At each end of a deck chair's cloth seat, a removable 10 mm rod locks the cloth round a bar, and this strip ties that rod to the underside of the cloth. The cloth is 460 mm wide and has five loops of its own on the rod, 50 mm wide at the middle and 105 mm to each side, and 45 mm wide at the edges; the rod's axis is 9.5 mm below the cloth's underside and 12.5 mm beyond the start of the flat area, 20 mm long, where the strip can be attached. The strip takes half of a 1,000 N pull and must keep the rod from sliding endways, by way of 2 mm holes in the rod 52.5 mm on either side of its middle. It is washed with the seat, lives outdoors, and 3,000 are needed a year.

Loops that mesh with the cloth's own, like the knuckles of a hinge, let one rod lock both. The strip is a band of 1 mm woven polyester, folded round the rod, with five windows 55 mm wide at a pitch of 105 mm. The outer two run off the edges. Four loops of 50 mm remain, each with 2.5 mm of room on either side.

Each loop has two legs, so 500 N is spread over 4 x 2 x 50 x 1 = 400 mm², or about 1.3 MPa. Both legs run 20 mm under the cloth and are sewn there together. The windows have 4 mm corner radii, which avoid a sharp start for a tear.

The two inner loops each have a 3.2 mm hole in line with the rod's holes, for 2.9 mm screws that stop it sliding. A laser cuts the band flat and seals its edges, so no hem is needed.

The model, in FreeCAD:

```python
"""Loop strip.

x runs along the rod. y = 0 is the start of the flat area under the cloth, with the rod toward -y.
z = 0 is the middle of the upper leg's thickness, 0.5 mm below the cloth's underside.
"""

from math import asin, atan2, cos, pi, sin
import FreeCAD as App
import Part
from FreeCAD import Vector

SLING_W = 460
CLOTH_T, PLY_GAP = 1, 0.1
SEAM_END = 20  # the legs end so far past the start of the flat area
ZIGZAG_W = 5
LOOPS, LOOP_PITCH, WINDOW_W, WINDOW_L, WINDOW_R = 4, 105, 55, 8, 4
ROD_D = 10
ROD_AT, ROD_BELOW, FOLD_R = -12.5, 9, 2  # the rod's axis from the origin, and the strip's bend toward it
KEEPER_HOLE = 3.2
PLY, LOOP_R = CLOTH_T + PLY_GAP, (ROD_D + CLOTH_T) / 2
X_AXIS = Vector(1, 0, 0)


def polar(length, angle):
    return Vector(0, length * cos(angle), length * sin(angle))


def heading(vector):
    return atan2(vector.z, vector.y)


def cloth_line(circles):
    """The straights of a cloth's middle line, as (start, end), round circles given as (centre, radius).
    The radius is positive where the line turns left."""
    lines = []
    for (c0, r0), (c1, r1) in zip(circles, circles[1:]):
        right = heading(c1 - c0) - asin((r1 - r0) / (c1 - c0).Length) - pi / 2
        lines.append((c0 + polar(r0, right), c1 + polar(r1, right)))
    return lines


def line(start, end):
    return Part.LineSegment(start, end).toShape()


def tangent_arc(before, start, end):
    """An arc from start to end that carries on the straight from before to start."""
    tangent = (start - before).normalize()
    chord = end - start
    bulge = X_AXIS.dot(tangent.cross(chord)) / (chord.Length + tangent.dot(chord))
    middle = (start + end) * 0.5 + chord.cross(X_AXIS) * (bulge / 2)
    return Part.Arc(start, middle, end).toShape()


def trace(path, width, length):
    """A band along the straights, with tangent arcs between them, centred on x = 0."""
    right, left = [], []
    for start, end in path:
        out = X_AXIS.cross(end - start).normalize() * (width / 2)
        right += [start - out, end - out]
        left = [end + out, start + out] + left
    edges = []
    for corner, side in ((left[-1], right), (right[-1], left)):
        edges += [line(corner, side[0]), line(side[0], side[1])]
        for i in range(2, len(side), 2):
            edges.append(tangent_arc(side[i - 2], side[i - 1], side[i]))
            edges.append(line(side[i], side[i + 1]))
    band = Part.Face(Part.Wire(edges)).extrude(X_AXIS * length)
    return band.translated(Vector(-length / 2, 0, 0))


def strip_path():
    fold, rod = Vector(0, -ZIGZAG_W / 2, -PLY - FOLD_R), Vector(0, ROD_AT, -ROD_BELOW)
    return cloth_line([
        (Vector(0, SEAM_END, 0), 0),
        (fold, FOLD_R + PLY),
        (rod, LOOP_R),
        (fold, -FOLD_R),
        (Vector(0, SEAM_END, -PLY), 0),
    ])


def cloth(path, windows):
    """A band along the path; the fold round the rod has windows for the loops of its mate."""
    band = trace(path, CLOTH_T, SLING_W)

    # each window goes round the rod and a little way up both straights
    (before, fold_start), (fold_end, after) = path[1:3]
    window_path = [
        (fold_start + (before - fold_start).normalize() * WINDOW_L, fold_start),
        (fold_end, fold_end + (after - fold_end).normalize() * WINDOW_L),
    ]
    window = trace(window_path, 2 * CLOTH_T, WINDOW_W)
    corners = [e for e in window.Edges if abs(e.Length - 2 * CLOTH_T) < 0.001]
    window = window.makeFillet(WINDOW_R, corners)
    cutters = [
        window.translated(Vector((i - (windows - 1) / 2) * LOOP_PITCH, 0, 0))
        for i in range(windows)
    ]
    return band.cut(cutters)


strip = cloth(strip_path(), LOOPS + 1)

# keeper holes, through the underside of the fold only
keeper_holes = [
    Part.makeCylinder(
        KEEPER_HOLE / 2,
        ROD_D / 2,
        Vector(x * LOOP_PITCH / 2, ROD_AT, -ROD_BELOW - ROD_D / 2 - CLOTH_T),
    )
    for x in (-1, 1)
]

result = strip.cut(keeper_holes).removeSplitter()
Part.show(result)
```
